Between the arm outlets of a drone's thin nylon shell, an upright has to hold the top rim at its height above the floor when the lid's gasket presses on it with about 25 N all round. Measured from the shell's axis and underside, the inner faces of floor and rim are at z = 2 and 111. The side wall between them bows from 184.7 mm radius at both ends to 196 at mid-height, with inside radii of 12 mm at the floor and 6 mm at the rim. Nothing may reach inside the top opening, 173 mm in radius, where batteries pass. The shells vary by several tenths of a millimetre in height, and the part is bonded in by hand through that opening. 600 a year.

The load is a few newtons per rib, so shape and low mass matter more than strength. A flat upright on edge is stiff in the direction that the rim is pressed, and 1.5 mm phenolic laminate bonds well and is routed without tooling.

The outer edge follows the bowed wall with 0.1 mm for glue. The straight inner edge stands at 174 mm radius, 1 mm outside the battery opening. The height is 107.2 mm, which leaves 0.9 mm at floor and rim. Adhesive fills that gap, so a short shell doesn't get forced apart by its ribs.

Three windows of 10 × 21 mm, with 4 mm corners, take out material from the middle. A strip 4.5 mm wide remains along the inner edge and joins the cross pieces into a small ladder.

CAD program (build123d, mm):

```python
"""Wall rib. Perforated upright between floor and rim; x is the body's radius, y its height."""

from build123d import *

GLUE = 0.1
BODY_H, BODY_R, BODY_EDGE_R = 113, 198, 186
BODY_WALL = 2
BILGE_R, SHOULDER_R = 14, 8
RIB_T = 1.5
RIB_INNER_R = 174
RIB_PLAY = 0.8  # at floor and rim, for the moulding's scatter; the glue fills it

inset = BODY_WALL + GLUE
edge_r = BODY_EDGE_R - inset * 0.65
with BuildPart() as rib:
    with BuildSketch() as outline:
        with BuildLine():
            Polyline((edge_r, BODY_H - inset), (RIB_INNER_R, BODY_H - inset), (RIB_INNER_R, inset), (edge_r, inset))
            ThreePointArc((edge_r, inset), (BODY_R - inset, BODY_H / 2), (edge_r, BODY_H - inset))
        make_face()
        fillet(outline.vertices().group_by(Axis.Y)[0].sort_by(Axis.X)[-1], BILGE_R - inset)
        fillet(outline.vertices().group_by(Axis.Y)[-1].sort_by(Axis.X)[-1], SHOULDER_R - inset)
        with Locations((RIB_INNER_R + 9.5, BODY_H / 2)):
            Rectangle(BODY_R, BODY_H - 2 * (inset + RIB_PLAY), mode=Mode.INTERSECT)
            with GridLocations(0, 28, 1, 3):
                RectangleRounded(10, 21, 4, mode=Mode.SUBTRACT)
    extrude(amount=RIB_T)

result = rib.part
```
